Phase B's branch carries 1,250 A from the upper breaker contact to its main busbar. Datum is the centre of the contact box's floor.

- Box: the floor is a 114 mm circle with a 5 mm corner radius. A slot, 84 wide and 12 deep, leads upward out of the box and ends 80 above the datum.
- Contact: 49 mm in diameter; an M16 screw on the datum axis clamps it and the branch to the floor.
- Main bar: level, 80 high and 10 thick. Its rear face is 24 in front of the floor, its centre 318 above the datum. The joint has four M12 bolts in a 40 mm square.
- Phases A and C run 210 to either side; keep 125 of air.

Short circuit: 25 kA for 4 s, which takes 350 mm² of copper, and 63 kA peak, up to 3.8 kN a metre between phases. Condensation at night. 1,500 a year.

The two seats are nearly in line: the main bar's rear face lies 14 mm in front of the branch's front face in the box. So the branch is a flat bar with a shallow double bend, about 9° each way over 85 mm of height. Both bends lie clear of box and joint, and no packing is needed.

Copper 80 × 10 mm carries 1,250 / 800 = 1.6 A/mm². Across two bolt holes 530 mm² remain, above the 350 needed. The 80 mm width leaves 130 mm of air to the next phases.

It also faces the short-circuit push edge on: 3.8 N/mm × 318² / 8 / 10,700 mm³ = 4.5 MPa.

The lower end stops 28 mm below the contact's axis, so its corners, 49 mm from the axis, stay on the flat of the round floor.

The bar is bent, drilled and tinned for its joints. Elsewhere epoxy covers it against condensation.

The model, in CadQuery:

```python
"""Branch B, where it stands in the panel: x runs across, y to the rear, z up. The brief's datum is at (0, 882, 1380)."""

import math

import cadquery as cq

CLEAR = {12: 13.5, 16: 17.5}
T = 2
SPLIT = 710
PARTITION = SPLIT - T
ARM_LOW = 1105
ARM_SPACING = 275
ARM_HIGH = ARM_LOW + ARM_SPACING
BAR_W, BAR_T, BAR_BEND = 80, 10, 15
BAR_END = 40  # bar end 80: four 13.5 holes
BOX_FLOOR_DEPTH = 174
BRANCH_Y, BRANCH_TAIL = PARTITION + BOX_FLOOR_DEPTH - BAR_T / 2, 28
POST_HEIGHT = 140
BUS_FRONT = PARTITION + POST_HEIGHT + BAR_T / 2
BUS_HIGH = 1698
BRANCH_KNEES = {"B": 1580, "C": 1495}

y = BUS_FRONT + BAR_T
low_knee, high_knee = BRANCH_KNEES["C"], BRANCH_KNEES["B"]
bottom, top = ARM_HIGH - BRANCH_TAIL, BUS_HIGH + BAR_W / 2

# The faces lie half a thickness either side of the centre line, mitred at the knees
half = BAR_T / 2
turn = math.atan2(BRANCH_Y - y, high_knee - low_knee)
mitre = half * math.tan(turn / 2)

low_outside = (BRANCH_Y + half, low_knee + mitre)
low_inside = (BRANCH_Y - half, low_knee - mitre)
high_inside = (y + half, high_knee + mitre)
high_outside = (y - half, high_knee - mitre)

bar = (
    cq.Workplane("YZ")
    .polyline([
        (BRANCH_Y + half, bottom),
        low_outside,
        high_inside,
        (y + half, top),
        (y - half, top),
        high_outside,
        low_inside,
        (BRANCH_Y - half, bottom),
    ])
    .close()
    .extrude(BAR_W / 2, both=True)
)

for corner, radius in [
    (low_inside, BAR_BEND),
    (high_inside, BAR_BEND),
    (low_outside, BAR_BEND + BAR_T),
    (high_outside, BAR_BEND + BAR_T),
]:
    bar = bar.edges(cq.selectors.NearestToPointSelector((0, *corner))).fillet(radius)

bus_holes = (
    cq.Workplane("XZ", origin=(0, y, BUS_HIGH))
    .rarray(BAR_END, BAR_END, 2, 2)
    .circle(CLEAR[12] / 2)
    .extrude(BAR_T, both=True)
)
arm_hole = (
    cq.Workplane("XZ", origin=(0, BRANCH_Y, ARM_HIGH))
    .circle(CLEAR[16] / 2)
    .extrude(BAR_T, both=True)
)

result = bar.cut(bus_holes).cut(arm_hole)
```
